- Carries a welded fan impeller, 280 across, on a motor shaft that points down.
- Datum: the shaft's shoulder, 25 across, at z = 0.
- Shaft: 19 diameter, 40 long, with a key 6 wide that stands 2.5 proud over 32 of length. The end is tapped M6 for a bolt with a washer 30 across, which clamps the hub to the shoulder.
- Impeller disc: 3 thick, with a hole of 40; its upper face is 26 below the shoulder. It is welded to the hub.
- Motor face: 2 above the shoulder.
- Speed 2800 rpm; torque 2.6 N m running, 6 N m at start.
- The disc must run true and be balanced after welding.
- Air carries traces of fine dust.
- 150 a year.

True running decides how this is made. The 19 bore and the disc's seat are turned in one chucking from S235 bar, so they share one axis. S235 also welds readily to the disc.

The hub is 41 long on a 40 shaft. The end washer therefore presses on the hub and not on the shaft, and the bolt really clamps it to the shoulder.

A flange 48 across and 5 thick has its lower face at 26, so the disc sits against it at the right height and square. Below it the seat is 39.8 for the disc's hole of 40, and runs on past the disc to leave room for a weld.

The keyway is 6 wide and 2.8 deep, cut right through. At start the key carries 6 N m / 9.5 mm = 630 N, about 10 MPa on its side. Over 7 of wall remains outside the groove.

CAD program (CadQuery, mm):

```python
"""Impeller hub."""

import cadquery as cq

THICK = 3
BREAK = 0.5  # chamfer on turned edges
DISC_DROP = 29
HUB_D, HUB_L, HUB_PLAY, HUB_FLANGE_D, HUB_FLANGE_T, KEYWAY = 40, 41, 0.2, 48, 5, 2.8
SHAFT_D = 19
KEY = 6

r, neck, seat, end, step = SHAFT_D / 2, HUB_D / 2, (HUB_D - HUB_PLAY) / 2, -HUB_L, THICK - DISC_DROP

hub = (
    cq.Workplane("XZ")
    .polyline([
        (r + BREAK, 0), (neck - 1, 0), (neck, -1), (neck, step + HUB_FLANGE_T),
        (HUB_FLANGE_D / 2, step + HUB_FLANGE_T), (HUB_FLANGE_D / 2, step),
        (seat, step), (seat, end + 1), (seat - 1, end),
        (r + BREAK, end), (r, end + BREAK), (r, -BREAK),
    ])
    .close()
    .revolve(360, (0, 0), (0, 1))
)

keyway = cq.Workplane("XY", origin=(0, 0, end)).box(r + KEYWAY, KEY, HUB_L, centered=(False, True, False))

result = hub.cut(keyway)
```
